Please design the upper half of the clamp that holds a drone's arm tube in the hub. The tube is 30 mm across, drawn, with ordinary tolerance on its diameter. Its axis lies midway between two hub plates whose inner faces are 40 mm apart. Take that axis as the datum.

The lower half is already on the lower plate. Its top face is 0.25 mm below the axis, and it has a vertical M4 thread 20.5 mm to each side. The upper plate is 2 mm thick, with 4.5 mm holes 12.5 mm to each side of the axis, in line with those threads. It goes on last, so your half must hold the arm without it, and then carry it. Rotor thrust pushes the tube up into the worst-placed cap with 1.5 kN. We need 1,200 a year.

The cap has two jobs in sequence, so it gets two pairs of holes. Two M4 screws go down into the lower half at ±20.5 mm. Their heads sit in 7.5 mm counterbores 12 mm deep, well below the top face, so the upper plate can lie flat. That plate screws into two M4 threads at ±12.5 mm. These are drilled only 8.4 mm deep, because the tube's bore curves up beneath them.

I mill it from 6061: a block 51 mm wide, 12 mm along the tube and 19.75 mm high, with a half-round bore of 15 mm radius. It starts 0.25 mm above the axis. The two halves therefore stay 0.5 mm apart and the screws always pull on the tube, whatever its tolerance. The 1.5 kN spreads over 30 × 12 mm, about 4 MPa. Above the tube 5 mm of metal remains.

CAD program (CadQuery, mm):

```python
"""Root cap. Holds its arm before the upper plate is screwed on to it."""

import math
import cadquery as cq

CLEAR = {3: 3.4, 4: 4.5, 5: 5.5}  # ISO 273 medium clearance holes
EDGE = 0.5
HUB_GAP = 40
PLATE_IN = HUB_GAP / 2
CLAMP_W, CLAMP_T, CLAMP_BOLT_Y, CAP_BORE = 51, 12, 20.5, (7.5, 12)
CLAMP_SPLIT = 0.25  # clamp and cap stay apart and grip any drawn tube; their bolts are tightened evenly to 1.8 N m
DECK_SCREW_Y, DECK_TAP = 12.5, (7.2, 8.4)  # M4: thread, drill
TUBE_D = 30


def half_section(rows, plane="XZ"):
    """The section of a turned piece from rows of diameter and position."""
    return cq.Workplane(plane).polyline([(d / 2, at) for d, at in rows]).close()


def drilled(d, depth, tap=None, tap_depth=0):
    """Rows of a blind hole that goes down from z = 0 and ends in the drill's point."""
    thread = [(tap, 0), (tap, -tap_depth), (d, -tap_depth)] if tap else [(d, 0)]
    return [(0, 0), *thread, (d, -depth), (0, -depth - d / 2 / math.tan(math.radians(59)))]


TAP_DRILL = {3: 2.5, 4: 3.3, 5: 4.2, 6: 5}


def blind_hole(d, depth, tap=None, tap_depth=0):
    return half_section(drilled(d, depth, tap, tap_depth)).revolve(360, (0, 0, 0), (0, 1, 0))


def tapped(size, thread, depth):
    return blind_hole(TAP_DRILL[size], depth, size, thread)


def clamp_half():
    """Half of a tube clamp, about the tube's axis."""
    tube = cq.Workplane("YZ").circle(TUBE_D / 2).extrude(CLAMP_T, both=True)
    return (
        cq.Workplane("XY", origin=(0, 0, CLAMP_SPLIT))
        .box(CLAMP_T, CLAMP_W, PLATE_IN - CLAMP_SPLIT, centered=(True, True, False))
        .edges("|X")
        .chamfer(EDGE)
        .cut(tube)
    )


cap = (
    clamp_half()
    .faces(">Z")
    .workplane(origin=(0, 0, PLATE_IN))
    .pushPoints([(0, CLAMP_BOLT_Y), (0, -CLAMP_BOLT_Y)])
    .cboreHole(CLEAR[4], *CAP_BORE)
)
for y in (DECK_SCREW_Y, -DECK_SCREW_Y):
    cap = cap.cut(tapped(4, *DECK_TAP).translate((0, y, PLATE_IN)))

result = cap
```
